Behind a toy dragon's rump the end of its motor housing shows, and a curled tail is to hide it.

The rump is a flat face leaning 14° from upright. On it stands a tab 5 mm long, 9 mm high and 3 mm thick, with square edges. The tab lies wholly to the left of the middle plane, with one side on that plane. Measured from the tab's mid-height:

- the housing's rear corner is 19 mm lower and 2.5 mm inside the rump's plane;
- the housing is 24 mm wide, centred on the middle plane, and shows down to 27 mm lower, where it enters the chest;
- the tail may reach 40 mm down, 20 mm up and 15 mm out from the rump.

A child pushes it on by hand, after the legs and before the wings, and it must stay on in play without glue. 50,000 a year.

Hiding the housing takes area more than depth, so the tail is a shallow dome: 51 mm long, 30 wide and 10 high. It runs from 13 mm above the tab's middle to 38 below, well past the housing's corner at 19 and within the 40 allowed. The housing reaches 12 mm to each side of the middle plane. A tail that curls away to the right from the start reaches only about 6 mm left at the corner's height, and at 27 mm down it leaves the left 14 mm of the housing bare. So the outline reaches at least 13 mm to each side of the middle plane all the way down to 29 mm below the tab's middle, and only the last 9 mm curl to a tip.

It is a hollow ABS moulding with a 1.6 mm wall, open toward the rump, and a plain two-plate mould forms it. A solid tail of this size would cool slowly and sink.

Inside stands a box with walls about 1.3 mm thick. Its socket is 0.08 mm smaller than the tab both ways and begins 2 mm in from the rim, so past its chamfered mouth it grips the last 2.7 mm of the tab. The tab's flat section keeps the tail from turning. The tab has square edges and is 0.04 mm too big on each side to start by itself in a square socket. So the socket's mouth has a 0.3 mm chamfer all round, which makes it 0.26 mm wider than the tab on each side and leads the tab in at one push.

CAD program (CadQuery, mm):

```python
"""Tail. A curled shell over the motor's end: y up, z away from the rump."""

import math
import cadquery as cq

WALL = 1.6
DRAFT = 0.7
GRIP = 0.08  # the socket is this much smaller than the tab
LEAD = 0.3  # lead-in chamfer
TAIL_TAB = (9, 3, 5)
# At least 13 to each side down to y = -29, to hide the housing; the tip curls below that
TAIL = [(0, 13), (-10, 9), (-13.5, -1), (-13.5, -11), (-13.5, -21), (-13, -30), (-5, -36.5),
        (6, -38), (16, -37), (14, -28), (13.5, -19), (13.5, -10), (13.5, -1), (10, 9)]
TAIL_CROWN = ((0, 2), (7, -24), 10)


def pillow(points, crown, base, full, wall=0):
    """A dome lofted from a curved outline just under z = base up to its crown: a ridge from one point to another, and its z.
    With wall: the room inside."""
    rim, a, b, top = [cq.Vector(*p) for p in points], cq.Vector(*crown[0]), cq.Vector(*crown[1]), crown[2]
    inward = [cq.Vector(0, 0, 1).cross(q - p).normalized() for p, q in zip(rim[-1:] + rim, rim[1:] + rim[:1])]
    rim = [p + n * wall for p, n in zip(rim, inward)]
    ridge = b - a
    aims = [a + ridge * (0.5 + 0.5 * math.tanh(2 * (p - a).dot(ridge) / max(ridge.Length ** 2, 1) - 1)) for p in rim]
    floor, sections = base - 0.5 - wall / 4, []
    for k in range(10):
        t = math.radians(9.2 * k)
        radius = (math.cos(t) ** full + math.sin(t) ** full) ** (-1 / full)
        size = radius * math.cos(t) * (1 - 0.06 * math.sin(t))
        z = floor + (top - wall - floor) * radius * math.sin(t)
        section = cq.Edge.makeSpline([q + (p - q) * size + cq.Vector(0, 0, z) for p, q in zip(rim, aims)],
                                     periodic=True, parameters=list(range(len(rim) + 1)))
        sections.append(cq.Wire.assembleEdges([section]))
    return cq.Workplane(obj=cq.Solid.makeLoft(sections))


wide, thick, deep = TAIL_TAB
boss = (
    cq.Workplane("YX", origin=(-thick / 2, 0, 12))
    .rect(wide + 2 * 1.3, thick + 2 * 1.3)
    .extrude(10, taper=DRAFT)
)
room = pillow(TAIL, TAIL_CROWN, 0, 2.2, WALL).cut(boss)

socket = cq.Workplane("XY", origin=(-thick / 2, 0, 2)).rect(thick - GRIP, wide - GRIP).extrude(deep - 2)
socket_end = (
    cq.Workplane("XY", origin=(-thick / 2, 0, deep))
    .rect(thick - GRIP, wide - GRIP)
    .extrude(2.6, taper=4)
)
# Chamfer round the socket's mouth, for the tab's square edges
mouth = (
    cq.Workplane("XY", origin=(-thick / 2, 0, 2))
    .rect(thick - GRIP + 2 * LEAD, wide - GRIP + 2 * LEAD)
    .extrude(LEAD, taper=45)
)

tail = (
    pillow(TAIL, TAIL_CROWN, 0, 2.2)
    .cut(room)
    .intersect(cq.Workplane("XY").box(100, 100, 20, centered=(True, True, False)))
    .cut(socket)
    .cut(socket_end)
    .cut(mouth)
)

result = tail
```
